Design the needle that meters and shuts off the paint in a spray gun. All places are along its axis from the small end of the nozzle's seat, with the needle shut.

- Nozzle: a 1.4 mm orifice runs from the datum to the front face, 2.8 mm ahead; the needle must not stand out of it. The seat opens backward at 60 degrees.
- Packing: a leather ring with a 2.9 mm bore, from 38.5 to 41 mm back. The nut behind it has a 3.5 mm hole.
- Sleeve: 20 mm long with a 2.5 mm bore, front face at 75.5 mm. It draws the needle back 3.5 mm, and a spring presses it forward with 20 to 31 N.
- Guide bush: ends at 104 mm. The needle is drawn out backward past it for cleaning.
- Free space behind: up to 117 mm.

Flow should grow gradually with the pull. The needle lives in paint and thinner. 20,000 a year.

Two jobs meet at the point, so I give it two cones. The tip grows from 0.6 to 1.3 mm over 2 mm, about 20 degrees included, and opens the orifice gradually. Behind it a 60 degree cone from 1.3 to 2 mm matches the seat and seals.

The shank is 3 mm, 0.1 mm over the packing's bore, so the leather grips it lightly. At the sleeve it steps down to a shoulder that takes the spring's push. A land 4 mm long and 2.53 mm across is the press fit that pulls the needle back. The rest of the tail is 2.46 mm, so the sleeve slips on freely until the last 4 mm.

At 108 mm long, the tail ends 1.9 mm behind the bush, and 5.4 mm behind it once the sleeve has drawn it back, so fingers can take hold. I cut it from 303 stainless wire, point it on the lathe and grind it all over, since both the packing and the seat need a smooth, true surface.

The model, in CadQuery:

```python
"""Needle. Its z runs back from its own tip, which lies 2.1 mm ahead of the small end of the nozzle's seat when shut.

SEAT_X, SLEEVE_X and NEEDLE_X are places in the gun, counted from a point 2.5 mm behind that small end.
"""

from math import radians, tan
import cadquery as cq

CONE = 0.5 / tan(radians(30))  # the length of a 60 degree seat, for each mm of diameter
ORIFICE = 1.4
SEAT_X = -2.5
NEEDLE_D, NEEDLE_LENGTH = 3, 108
NEEDLE_POINT = [(0.6, 0), (1.3, 2), (2, 2 + 0.7 * CONE), (NEEDLE_D, 5.5)]  # a slender tip meters the paint, and the cone behind it seals
SLEEVE_X = 73
SLEEVE_BORE = 2.5
NEEDLE_X = SEAT_X - NEEDLE_POINT[1][1] - (ORIFICE - NEEDLE_POINT[1][0]) * CONE
SHOULDER, LAND, LAND_D, TAIL_D = SLEEVE_X - NEEDLE_X, 4, SLEEVE_BORE + 0.03, SLEEVE_BORE - 0.04
NEEDLE = [*NEEDLE_POINT, (NEEDLE_D, SHOULDER), (LAND_D, SHOULDER), (LAND_D, SHOULDER + LAND),
          (TAIL_D, SHOULDER + LAND + 1), (TAIL_D, NEEDLE_LENGTH - 0.5), (TAIL_D - 0.2, NEEDLE_LENGTH)]

result = (
    cq.Workplane("XZ")
    .polyline([(0, 0), *[(d / 2, z) for d, z in NEEDLE], (0, NEEDLE_LENGTH)])
    .close()
    .revolve(360, (0, 0, 0), (0, 1, 0))
)
```
